The soft running surface of a mecanum wheel's roller has to grip hard indoor floors and roll quietly from one roller to the next. Measured from the roller's middle, it sits fast on a PP core that is 7.6 mm across there and 6.0 mm at its ends, ±12.3 mm along; the roller's axis passes 24.1 mm from the wheel's axis at 45° to it, nine rollers share a running circle of 60 mm, and the wheel's frame leaves a radius of 6.6 mm free at the middle and 5.1 mm at the ends, with fixed faces at ±12.5 mm. Up to 25.5 N presses on one roller, the drive pushes it along its axis with up to 3.7 N, and 144,000 are needed a year.

Grip calls for a soft skin, and the axial push calls for one that can't creep along the core. TPE moulded over the PP core bonds to it without glue, and 144,000 a year pays for a multi-cavity tool.

The middle radius follows from the running circle: 30 − 24.1 = 5.9 mm, so 11.8 mm across. Toward the ends the slanting axis moves away from the wheel's centre, so the tread must thin; 9.1 mm at the ends keeps the outline on the circle. That leaves 2.1 mm of TPE in the middle and 1.5 mm at the ends, before their edges are rounded.

At 24 mm long it stops 0.3 mm short of the core's ends, so rubber never rubs on the frame. The end edges are rounded to 0.6 mm. The mould parts round the middle, where a groove 0.1 mm deep keeps the seam below the running face.

The model, in FreeCAD:

```python
"""Roller tread."""

import FreeCAD as App
import Part
from FreeCAD import Vector

ROLLER_D, ROLLER_END_D = 11.8, 9.1
ROLLER_L, ROLLER_EDGE = 24, 0.6
SEAM_W, SEAM_DEPTH = 0.3, 0.1  # the mould's seam round the middle, sunk under the running face
CORE_D = 7.6
CORE_END_D = 6
CORE_L = 24.6

ORIGIN, AXIS = Vector(0, 0, 0), Vector(0, 0, 1)


def turned(*points):
    """A closed outline (r, z), ready to be revolved about z."""
    corners = [Vector(r, 0, z) for r, z in points]
    return Part.Face(Part.makePolygon(corners + corners[:1]))


def barrel(middle_d, end_d, length):
    """Half section of a barrel about z."""
    bottom = Vector(end_d / 2, 0, -length / 2)
    top = Vector(end_d / 2, 0, length / 2)
    arc = Part.Arc(bottom, Vector(middle_d / 2, 0, 0), top).toShape()
    lines = Part.makePolygon([top, Vector(0, 0, length / 2), Vector(0, 0, -length / 2), bottom])
    return Part.Face(Part.Wire([arc] + lines.Edges))


tread = barrel(ROLLER_D, ROLLER_END_D, ROLLER_L).revolve(ORIGIN, AXIS, 360)
end_edges = [e for e in tread.Edges if abs(abs(e.CenterOfMass.z) - ROLLER_L / 2) < 1e-3]
tread = tread.makeFillet(ROLLER_EDGE, end_edges)
seam = ROLLER_D / 2 - SEAM_DEPTH
groove = turned((seam, 0), (seam + 2 * SEAM_DEPTH, -SEAM_W), (seam + 2 * SEAM_DEPTH, SEAM_W))
tread = tread.cut(groove.revolve(ORIGIN, AXIS, 360))
tread = tread.cut(barrel(CORE_D, CORE_END_D, CORE_L).revolve(ORIGIN, AXIS, 360))

result = tread
Part.show(result)
```
